Please design the front cross wall of the welded box in a low driverless carrier. It closes the box and takes the front axle's load.

Datum: x from the centreline, y forward from the wall's front face, z from the floor.
- It stands on the floor plate at z = 33, between side walls whose inner faces are at x = ±130.
- An upright rib is welded to its front face at x = 0, from z = 33 to 153. The front axle pivots 100 mm ahead and pushes up with 2.5 kN, so the rib's upper part presses on the wall.
- An electronics shelf, about 50 N with its units, rests at z = 180 and is held by M4 screws from above at x = ±80, y = 20.

The shop welds the box by hand in a jig and coats it afterwards. We build 200 a year.

Two jobs meet here: backing the rib and carrying a shelf. One bend does both. The wall is 4 mm S235, laser-cut, with its top edge folded forward into a flange whose upper face lies at z = 180.

The axle's moment is 2.5 kN x 0.1 m = 250 N m. Much of it arrives as a push from the rib at mid-span, where a flat sheet 260 mm wide would be softest. The flange reaches 32 mm forward and stiffens that free edge just above the rib.

The flange is also the shelf's seat. Its two M4 threads have 5.7 turns in 4 mm, so the shelf screws go in from above without nuts. The flange is 200 mm wide, and the wall's upper corners are cut down to z = 168 beyond it. The inside bend radius equals the thickness. The part is powder-coated with the welded frame, its threads masked.

CAD program (build123d, mm):

```python
"""Front wall. y = 0 on its front face, as in the brief, but y runs rearward here: flange and screw holes lie at negative y."""

from build123d import *

SIDES = (-1, 1)  # left, right
Z = Vector(0, 0, 1)
BOTTOM = 25
BASE_T, WALL_T = 8, 4
BASE_Z = BOTTOM + BASE_T
WALL_X = 130
WALL_FRONT = -225
SHELF_Z = 180
WALL_SCREWS = [(s * 80, WALL_FRONT - 20) for s in SIDES]


def beside(points, by):
    """The line that runs parallel to a polyline, on its left."""
    ways = [(Vector(*b) - Vector(*a)).normalized() for a, b in zip(points, points[1:])]
    lefts = [Z.cross(way) for way in (ways[0], *ways, ways[-1])]
    return [tuple(Vector(*p) + (a + b) * by / (1 + a.dot(b)))[:2] for p, a, b in zip(points, lefts, lefts[1:])]


def outline(points, plane=Plane.XY):
    """A face through corners (x, y), or (x, y, radius) where they are rounded."""
    area = sum(a[0] * b[1] - a[1] * b[0] for a, b in zip(points, [*points[1:], points[0]]))
    with BuildSketch(plane) as sketch:
        Polygon(*[p[:2] for p in points[:: 1 if area > 0 else -1]], align=None)
        for x, y, radius in (p for p in points if len(p) == 3):
            fillet(sketch.vertices().sort_by_distance((x, y, 0))[0], radius)
    return sketch.sketch


def folded(points, thickness, radius, plane=Plane.XY):
    """The section of a bent sheet: points follow one face, and the metal lies on their left."""
    one, other = list(points), beside(points, thickness)
    for k in range(1, len(points) - 1):
        a, b, c = (Vector(*p) for p in points[k - 1 : k + 2])
        turns_left = (b - a).cross(c - b).Z > 0
        one[k], other[k] = (*one[k], radius + thickness * turns_left), (*other[k], radius + thickness * (not turns_left))
    return outline(one + other[::-1], plane)


def holes(points, diameter, plane=Plane.XY, depth=None):
    with Locations(*[plane.location * Pos(x, y) for x, y in points]):
        Hole(diameter / 2, depth)


flange_x, flange = 100, 32
with BuildPart() as wall:
    extrude(folded([(WALL_T, BASE_Z), (WALL_T, SHELF_Z), (-flange, SHELF_Z)], WALL_T, WALL_T, Plane.YZ), WALL_X, both=True)
    with BuildSketch(Plane.XZ):
        with Locations(*[(s * (flange_x + 25), SHELF_Z + 13) for s in SIDES]):
            RectangleRounded(50, 50, 3)
    extrude(amount=2 * flange, both=True, mode=Mode.SUBTRACT)
    holes([(x, y - WALL_FRONT) for x, y in WALL_SCREWS], 4)

result = wall.part
```
